This is the outer body of an indoor telepresence robot: what residents see, staff wipe down, and people will take hold of to lift 13.4 kg. It rests on a chassis plate whose top is 57 mm above the floor. Two nylon latches, glued inside its side walls 115 mm behind the drive axle, snap under that plate and carry the robot when it is lifted by the body. Measured from the floor under the drive axle's middle, it must clear two 160 mm wheels whose screw heads reach 128 mm to each side, and a computer that reaches 168.4 mm up between 43 mm behind and 23 mm ahead. A 19 mm push button sits on the centre line 54 mm behind the axle. The mast leaves about 170 mm behind, leaning back, and the body is lowered over its 38 x 31 mm collar; a separate cone, some 80 mm across, hides the opening. The robot may be 350 mm wide at most. Volume is 200 a year.

A body of this size would need a large injection mould, which 200 a year can't repay. I vacuum-form gloss ABS over one raised tool, with a nominal wall of 2.5 mm, then trim the rim and rout the openings.

Forming needs walls that lean inward all the way up. The shape's widest section is therefore set 35 mm above the floor, below the trimmed rim at 57 mm, so the formed part has no undercut.

An egg covers the electronics, and two humps flow out of it over the wheels. This keeps the width to about 290 mm, with roughly 10 mm inside beside the wheel screws. A channel 7 mm deep runs from nose to tail, and the button sits in its floor through a 19.2 mm hole.

The mast's opening is 54 mm across: enough for the collar to pass, and small enough for the cone to hide. Lifting by the shell is still to be tested.

The part in build123d (millimetres):

```python
"""Shell."""

import math
from functools import cache
from build123d import *

RIM_Z, RIM_TRIM, WAIST_Z, SHELL_WALL = 57, 0.1, 35, 2.5
EGG_X, EGG_LONG, EGG_WIDE, EGG_HIGH, EGG_FULL = -62, 193, 127, 161, (2.15, 2.35)
HUMP_X, HUMP_Y, HUMP_LONG, HUMP_OUT, HUMP_IN, HUMP_HIGH, HUMP_FULL = 3, 113, 108, 33, 73, 150, (2.25, 2.1)
BLEND, TUMBLEHOME = 11, 0.0004
CHANNEL_DEPTH, CHANNEL_FLOOR, CHANNEL_EDGE = 7, 13, 27
SKIN_ROWS = (0, 6, 11, 14, 17, 20, 23, 26, 30, 36, 44, 54, 65, 76, 86, 95, 103, 110, 117, 123, 128, 132, 135.5, 138.5, 141, 143, 144.5, 145.6)
BUTTON_X = -54
BUTTON_HOLE = 19.2
HATCH_X, HATCH_D = -171, 54  # the mast's opening, under the separate cone


def sin(a):
    return math.sin(math.radians(a))


def cos(a):
    return math.cos(math.radians(a))


def swell(x, y, z):
    """Egg and humps, blended: 0 on their common skin, negative inside."""
    z = max(z - WAIST_Z, 0)
    y *= 1 + TUMBLEHOME * z
    (plan, rise), (side, flank) = EGG_FULL, HUMP_FULL
    egg = (abs(x - EGG_X) / EGG_LONG) ** plan + (abs(y) / EGG_WIDE) ** plan
    total = (egg ** (rise / plan) + (z / EGG_HIGH) ** rise + 1e-9) ** (-BLEND / rise)
    arch = ((abs(x - HUMP_X) / HUMP_LONG) ** side + (z / HUMP_HIGH) ** side) ** (flank / side)
    for off in (y - HUMP_Y, -y - HUMP_Y):
        total += (arch + (off / (HUMP_OUT if off > 0 else HUMP_IN)) ** 2 + 1e-9) ** (-BLEND / flank)
    return total ** (-1 / BLEND) - 1


def steepness(f, x, y, z, here, step=0.01):
    return math.hypot(f(x + step, y, z) - here, f(x, y + step, z) - here, f(x, y, z + step) - here) / step


def skin(x, y, z):
    """Height of a point over the shell's skin, with the channel sunk in."""
    t, here = min(max((CHANNEL_EDGE - abs(y)) / (CHANNEL_EDGE - CHANNEL_FLOOR), 0), 1), swell(x, y, z)
    return here / max(steepness(swell, x, y, z, here), 1e-4) + CHANNEL_DEPTH * t * t * (3 - 2 * t)


def on_skin(start, way, wall=0.0, far=260):
    """Where a line from inside meets the skin, or the face that lies a wall under it."""
    def miss(s):
        p = [a + s * b for a, b in zip(start, way)]
        return (here := skin(*p)) + (wall and wall * steepness(skin, *p, here))

    near = 0
    for _ in range(11):
        mid = (near + far) / 2
        near, far = (mid, far) if miss(mid) < 0 else (near, mid)
    a, b = miss(near), miss(far)
    return Vector(start) + Vector(way) * (near + (far - near) * a / (a - b))


@cache
def shell_form(wall=0.0):
    """The shell as a full body: a loft through arches from nose to tail, one at each row."""
    rows = []
    for y in SKIN_ROWS:
        y -= wall * (y / SKIN_ROWS[-1]) ** 4
        tail, nose, top = (on_skin((HUMP_X, y, WAIST_Z), way, wall) for way in ((-1, 0, 0), (1, 0, 0), (0, 0, 1)))
        middle, half, high = tuple((tail + nose) / 2), (nose - tail).length / 2, top.Z - WAIST_Z
        rows.append([on_skin(middle, (half * cos(a), 0, high * sin(a)), wall, 1.6) for a in range(0, 181, 6)])
    rows = [[Vector(p.X, -p.Y, p.Z) for p in row] for row in rows[:0:-1]] + rows
    return Solid.make_loft([Wire([Edge.make_spline(row, parameters=list(range(len(row)))), Edge.make_line(row[-1], row[0])]) for row in rows])


above = Solid.make_box(600, 400, 200, Plane((-350, -200, RIM_Z + RIM_TRIM)))
skins = [(shell_form(wall) & above).faces().sort_by(Axis.Z) for wall in (0.0, SHELL_WALL)]
rim = Face(skins[0][0].outer_wire(), [skins[1][0].outer_wire()])
with BuildPart() as p:
    add(Solid(Shell([rim, skins[0][1], skins[1][1]])))
    with BuildSketch(Plane.XY.offset(RIM_Z + 60)):
        with Locations((HATCH_X, 0)):
            Circle(HATCH_D / 2)
        with Locations((BUTTON_X, 0)):
            Circle(BUTTON_HOLE / 2)
    extrude(amount=EGG_HIGH, mode=Mode.SUBTRACT)

result = p.part
```
